- Carries the emergency stop of a generator set on its outer wall, in reach with every door shut.
- Datum: the button's axis, at the wall's outer face.
- Wall: 2 mm steel with a 44 mm hole on the axis and two 4.5 mm holes, 52 mm to either side. At assembly it is open from behind.
- Switch: 22 mm type for a 22.5 mm hole. Its thread runs 16 mm below the bezel and takes a nut 27 mm across flats and 5 mm thick.
- A legend plate, 82 x 82 x 2 mm, lies under the bezel.
- The switch is nutted up before the unit goes onto the wall.
- Nearest obstacles: screw heads 89 mm below the axis, the wall's corner 192 mm to one side.
- A hand may strike the button with 100 N.
- Sun, rain, air at 40 °C.
- Quantity: 200 a year.

At 200 a year a mould does not pay, so this is printed. ASA keeps its strength in sunlight better than ABS.

The body is a hollow box, 138 mm square and 26 mm high, with 3 mm side walls. Its 18 mm deep hollow holds the nut and the 11 mm of thread below the floor, so the switch can be tightened on the bench.

The legend plate sits in a recess 83 mm square and 5 mm deep. The floor under it is 3 mm thick. As a strip across the recess, 100 N gives 100 × 83 / 4 = 2,075 N mm, and at the switch's hole 2,075 / (60.5 × 3² / 6) = 23 MPa, against about 40 for ASA.

It prints face down. The 8 mm chamfer then rises at 45° without support, and the legend plate hides the one floor that needs it.

Two 11 mm bosses with 3.3 mm holes, 14 mm deep, take 4.2 x 13 tapping screws from inside the wall. These reach 11 mm in.

Behind a bare rim, rain would seep in at the top edge and drip from the rim of the 44 mm hole onto the back of the switch. So once the surround is screwed on, a 4 mm fillet of neutral-cure silicone is run between it and the wall, along the top and down both sides. It lies outside the 3 mm rim, as the screws would squeeze a bead under the rim to a film. The bottom side gets none, and serves as a drain.

The model, in CadQuery:

```python
"""Stop surround. z points out of the wall."""

import cadquery as cq

DEVICE_HOLE = 22.5
STOP_SIZE = 138
STOP_H = 26
STOP_WALL = 3
STOP_PLATE = 82
STOP_RECESS = 5
STOP_PITCH = 104


def pad(span, size, radius):
    """A square with rounded corners, extruded along z."""
    return (
        cq.Workplane("XY", origin=(0, 0, span[0]))
        .rect(size, size)
        .extrude(span[1] - span[0])
        .edges("|Z")
        .fillet(radius)
    )


recess = pad((STOP_H - STOP_RECESS, STOP_H), STOP_PLATE + 1, 2)
# Outside the rim, silicone seals the top (+y) and both sides to the wall; the bottom drains
cavity = pad((0, STOP_H - STOP_RECESS - STOP_WALL), STOP_SIZE - 2 * STOP_WALL, 7)

posts = (
    cq.Workplane("XY")
    .rarray(STOP_PITCH, 1, 2, 1)
    .circle(11 / 2)
    .extrude(STOP_H - STOP_RECESS)
)
post_holes = cq.Workplane("XY").rarray(STOP_PITCH, 1, 2, 1).circle(3.3 / 2).extrude(14)
device_hole = cq.Workplane("XY").circle(DEVICE_HOLE / 2).extrude(STOP_H)

surround = (
    pad((0, STOP_H), STOP_SIZE, 10)
    .faces(">Z")
    .edges()
    .chamfer(8)
    .cut(recess)
    .cut(cavity)
    .union(posts)
    .cut(post_holes)
    .cut(device_hole)
)

result = surround
```
